This member carries a track frame beside the chassis of an outdoor power wheelchair. Two of them stand on each side.

Measured outward from the chassis rail's outer face:
- The rail is a steel tube, 50.8 mm high, and the member starts on its face.
- Two steel side plates, each 4 mm thick, lie at 86.3 to 90.3 mm and 202.3 to 206.3 mm. The member passes through the first and ends flush with the outside of the second. Their openings will be cut to suit, up to 30 mm each way.
- The ground pushes up midway between the plates, 146.3 mm out. With a bump factor of two, each member takes 1,555 N there.
- It must not turn in the plates.
- Mud, water and road salt reach it.
- 1,600 a year.

The member is a cantilever, so bending at the rail sets its section: 1,555 N × 0.1463 m = 227 N·m.

I choose 25.4 mm square tube with a 2 mm wall, in S355. Its section modulus is about 1,275 mm³, which gives 178 MPa, half the yield stress. A 20 mm tube of the same wall would see about 310 MPa and leave little for the welds.

A square section cannot turn in its openings and gives straight weld seams on the rail and both plates. It also stays inside the 30 mm allowed.

The length is 206.3 mm, from the rail's face to the outer plate's outside. Both ends are square, so one saw cut each finishes the piece, with no holes or machining. It is welded in and powder coated with the chassis. The open outer end takes a push-in plug against mud.

The part in CadQuery (millimetres):

```python
"""Socket tube."""

import cadquery as cq

TUBE = 25.4
TUBE_WALL = 2
TUBE_R = 3
HALF = TUBE / 2
TRACK_Y = 413
PLATE_OUT = 60  # outer faces of both side plates
RAIL_Y = 254


def sawn_tube(length, size=TUBE, wall=TUBE_WALL):
    """Box tube along z from 0."""
    tube = cq.Workplane("XY").rect(size, size).extrude(length).edges("|Z").fillet(TUBE_R)
    bore = (
        cq.Workplane("XY")
        .rect(size - 2 * wall, size - 2 * wall)
        .extrude(length)
        .edges("|Z")
        .fillet(TUBE_R - wall)
    )
    return tube.cut(bore)


SOCKET_L = TRACK_Y + PLATE_OUT - RAIL_Y - HALF

result = sawn_tube(SOCKET_L)
```
